Needed: a compound gear that turns on a 1.2 mm hardened pin directly above a servo motor. Take z = 0 at 0.45 above the wheel that runs beneath it.

The motor's hood stands in the way, 6.7 across, 0.15 off our axis, up to z 1.65. On it a 3.6 boss holds the pin and ends at z 4.9; that is the lower rest. The upper rest is at z 10.95.

Both mates share an axis 9.0 away. The driver is a nylon pinion, 8 teeth, module 0.4, 22.5°, shift +0.45, tip 4.24, z -0.45 to 1.65, at 4.625:1. The driven wheel is glass-filled PBT, 28 teeth, module 0.5, 22.5°, shift -0.4, tip 14.55, z 7.7 to 10.5, at 3.5:1. Between them, from z 1.85, turns a pinion 6.72 across.

Tooth loads at stall are 9 N and 30 N. Greased; 200,000 a year.

With the hood in the middle of its space, the gear has to be a hat: a wheel as the brim, a hollow drum over the hood, and a pinion on top.

Acetal suits both mates, nylon and filled PBT, and is slippery on the pin. The wheel has 37 teeth and is 1.5 thick. The drum is 10.2 across with a 1.0 wall, which leaves 0.6 to the hood inside and 0.5 to the pinion that turns beside it. A 3.6 hub hangs inside the drum down to z 5.0, so the 1.25 bore is 5.85 long and the gear doesn't rock much, although its wheel lies well below its bearing.

The upper pinion has 8 teeth and is 3.5 long, so it covers the 2.8 face of its wheel at any float. Both rings of teeth lie in one mould half. The gate is in a well under the wheel, where its stub touches nothing.

The part in build123d (millimetres):

```python
"""Second gear."""

import math
from collections import namedtuple
from build123d import *

RIB_DRAFT = 1
LEAD_IN = 0.3
ROOT_R = 0.4
DECK_Z = 21.2
# Shift, addenda and backlash are in modules. Root stresses at stall are pinion / wheel, with the notched values in brackets
Stage = namedtuple("Stage", "module pinion wheel shift angle pinion_addendum wheel_addendum backlash")
STAGE_2 = Stage(0.4, 8, 37, 0.45, 22.5, 0.85, 1.05, 0.15)  # nylon on acetal, 9 N: 25 / 34 (46 / 53) MPa
STAGE_3 = Stage(0.5, 8, 28, 0.4, 22.5, 0.9, 0.95, 0.1)  # acetal on PBT-GF30, 30 N: 36 / 51 (65 / 79) MPa
ROOT_CLEARANCE, ROOT_HEIGHT = 0.2, 0.45  # under the mate's tip, and of the full-round root, in modules
centres = lambda stage: stage.module * (stage.pinion + stage.wheel) / 2
OUTER_PIN_D = 1.2
PIN_BOSS_D = 3.6
BORE_PLAY = 0.05
DECK_GAP, WHEEL_GAP, FACE_GAP = 0.3, 0.45, 0.35  # under gear 1, above it, and between the other faces
GEAR_1_FACE, GEAR_2_FACE, GEAR_3_FACE, OUTPUT_FACE = 1.0, 1.5, 2.8, 5.5
GEAR_1_Z = DECK_Z + DECK_GAP
GEAR_2_Z = GEAR_1_Z + GEAR_1_FACE + WHEEL_GAP
GEAR_3_Z = OUTPUT_Z = GEAR_2_Z + GEAR_2_FACE + FACE_GAP
DRUM_H = OUTPUT_Z + OUTPUT_FACE - GEAR_2_Z
GEAR_2_H = DRUM_H + GEAR_3_FACE + 2 * FACE_GAP
DRUM_D, DRUM_WALL, DRUM_WEB, DRUM_HUB_H = 10.2, 1.0, 1.3, 5.0
GATE_WELL_D, GATE_WELL_H = 1.8, 0.35  # wells that hide the stubs of pin gates
GEAR_2_GATE_X = 5.5


def up(z, x=0):
    """A sketch plane at height z that faces up."""
    return Plane((x, 0, z), x_dir=(1, 0, 0), z_dir=(0, 0, 1))


def down(z, x=0):
    """A sketch plane at height z that faces down."""
    return Plane((x, 0, z), x_dir=(1, 0, 0), z_dir=(0, 0, -1))


def slope(degrees):
    return math.tan(math.radians(degrees))


def polar(radius, angle):
    return radius * math.cos(angle), radius * math.sin(angle)


def level_edges(builder, z):
    return builder.edges().filter_by(Plane.XY).filter_by_position(Axis.Z, z - 0.01, z + 0.01)


def pinion_radius(stage):
    return stage.module * (stage.pinion / 2 + stage.shift + stage.pinion_addendum)


def wheel_radius(stage):
    return stage.module * (stage.wheel / 2 - stage.shift + stage.wheel_addendum)


def toothed(stage, teeth, shift, tip, mate_tip, phase):
    """An involute gear in plan with full-round roots; at phase 0 a tooth points to +x, at 0.5 a gap."""
    module, angle = stage.module, math.radians(stage.angle)
    involute = lambda a: math.tan(a) - a
    base, root = module * teeth / 2 * math.cos(angle), centres(stage) - mate_tip - ROOT_CLEARANCE * module
    half_gap = lambda r: (math.pi / 2 - 2 * shift * math.tan(angle) + stage.backlash / 2) / teeth - involute(angle) + involute(math.acos(base / r))
    foot, past = max(base, root + ROOT_HEIGHT * module), tip + 0.05 * module
    radii = [foot + (past - foot) * (k / 5) ** 1.5 for k in range(6)]
    left, right = ([polar(r, side * half_gap(r)) for r in radii] for side in (1, -1))
    with BuildSketch() as gap:
        with BuildLine():
            Spline(*left)
            ThreePointArc(left[0], (root, 0), right[0])
            Spline(*right)
            Polyline(right[-1], (past + module / 2, 0), left[-1])
        make_face()
    with BuildSketch() as plan:
        Circle(tip)
        with PolarLocations(0, teeth, start_angle=(0.5 + phase) * 360 / teeth):
            add(gap.sketch, mode=Mode.SUBTRACT)
    return plan.sketch


def pinion(stage, toward=0):
    """A pinion with a gap toward its wheel, which stands at that angle."""
    return toothed(stage, stage.pinion, stage.shift, pinion_radius(stage), wheel_radius(stage), phase=(0.5 + toward * stage.pinion / 360) % 1)


def wheel(stage, toward=180):
    """A wheel with a tooth toward its pinion, which stands at that angle."""
    return toothed(stage, stage.wheel, -stage.shift, wheel_radius(stage), pinion_radius(stage), phase=toward * stage.wheel / 360 % 1)


def gate_well(x):
    """A dimple in a gear's underside, in which the stub of its gate stays below the face."""
    with BuildPart() as well:
        with BuildSketch(up(0, x)):
            Circle(GATE_WELL_D / 2)
        extrude(amount=GATE_WELL_H, taper=30)
    return well.part


def gear_bore(pin_d, low, high):
    """The running bore of a compound gear, with a lead-in at each end."""
    r, lead = (pin_d + BORE_PLAY) / 2, LEAD_IN * slope(30)
    with BuildPart() as bore:
        with BuildSketch(Plane.XZ):
            Polygon((0, low), (r + lead, low), (r, low + LEAD_IN), (r, high - LEAD_IN), (r + lead, high), (0, high), align=None)
        revolve(axis=Axis.Z)
    return bore.part


with BuildPart() as gear:
    extrude(wheel(STAGE_2, toward=0), amount=GEAR_2_FACE)
    with BuildSketch():
        Circle(DRUM_D / 2)
    extrude(amount=DRUM_H, taper=RIB_DRAFT)
    with BuildSketch():
        Circle(DRUM_D / 2 - DRUM_WALL)
    extrude(amount=DRUM_H - DRUM_WEB, taper=RIB_DRAFT, mode=Mode.SUBTRACT)
    with BuildSketch(down(DRUM_H - DRUM_WEB)):
        Circle(PIN_BOSS_D / 2)
    extrude(amount=DRUM_H - DRUM_WEB - DRUM_HUB_H, taper=RIB_DRAFT)
    fillet(level_edges(gear, DRUM_H - DRUM_WEB), ROOT_R)
    extrude(up(DRUM_H) * pinion(STAGE_3), amount=GEAR_2_H - DRUM_H)
    add(gear_bore(OUTER_PIN_D, DRUM_HUB_H, GEAR_2_H), mode=Mode.SUBTRACT)
    add(gate_well(GEAR_2_GATE_X), mode=Mode.SUBTRACT)

result = gear.part
```
